A drone's arm folds about this pin, by hand, many times a day. In flight the pin also holds half of the arm's joint together.

- Fork on the frame: aluminium, 84 mm tall over both ears, 12 mm reamed holes with a 0.5 mm chamfer at their outer ends, 48.2 mm gap in the middle.
- Tongue on the arm: sits in the gap and turns on two flanged plain bushes, 12 mm bore, 15 mm long over the flange, one at each end.
- Peak pull from the arm: 6.4 kN, square to the pin.
- Tightening must not pinch the fork, or the arm won't swing.
- It must come out for service with ordinary spanners.
- Fertiliser dust and wash water; 1,600 a year.

Bending decides the steel. Half the pull, 3.2 kN, crosses from the middle of a bush to the middle of an ear, about 16.5 mm: 53 N m. On a 12 mm pin that is 315 MPa. Stainless 420 hardened to 40 HRC carries that easily, and gives the bushes a hard, smooth track that resists rust.

It is turned from 19 mm hexagon bar, which leaves a 5 mm head for a spanner. The shank is then hardened and ground to 11.96 mm.

The shank is 84.2 mm long, 0.2 mm more than the fork. A washer and lock nut on the M8 end pull against the pin's own shoulder, so the fork stays free however tight the nut is. A relief groove lets the thread run out before the shoulder, and a 0.6 mm chamfer leads the pin through the bushes. The corner under the head is drawn sharp, which a grinding wheel can't make: the drawing must allow a radius of up to 0.4 mm there, which the chamfer of the fork's hole clears.

The part in build123d (millimetres):

```python
"""Hinge pin."""

from build123d import *

PITCH = {3: 0.5, 4: 0.7, 5: 0.8, 6: 1, 8: 1.25, 10: 1.5, 16: 1.5, 19: 1, 32: 1.5}
ROOT_H = 84
PIN_D = 12
PIN_HEAD, PIN_THREAD = (19, 5), 13  # hexagon across flats and height; M8 length


def outline(points, radius=0):
    """A polygon, its corners rounded."""
    if sum(a[0] * b[1] - a[1] * b[0] for a, b in zip(points, [*points[1:], points[0]])) < 0:
        points = points[::-1]
    with BuildSketch() as sketch:
        Polygon(*points, align=None)
        if radius:
            fillet(sketch.vertices(), radius)
    return sketch.sketch


def turned(profile):
    """A solid of revolution about z from (radius, z) corners."""
    with BuildPart() as part:
        revolve(Plane.XZ * outline(profile), Axis.Z)
    return part.part


PIN_END = -ROOT_H - 0.2


def threaded_end(d, tip, shoulder, relief=True):
    """From the axis at the tip, over a thread that points down, to the relief groove under a shoulder."""
    root, groove = d / 2 - 0.8 * PITCH[d], shoulder - 2 * PITCH[d]
    return [(0, tip), (root, tip), (d / 2, tip + d / 2 - root), *([(d / 2, groove), (root, groove), (root, shoulder)] if relief else [(d / 2, shoulder)])]


def pin_profile(relief=True, stock=0):
    r = PIN_D / 2 - 0.02 + stock
    return [*threaded_end(8, PIN_END - PIN_THREAD, PIN_END, relief), (r - 0.6, PIN_END), (r, PIN_END + 0.6), (r, 0), (0, 0)]


with BuildPart() as pin:
    with BuildSketch():
        RegularPolygon(PIN_HEAD[0] / 2, 6, major_radius=False)
    extrude(amount=PIN_HEAD[1])
    add(turned(pin_profile()))

result = pin.part
```
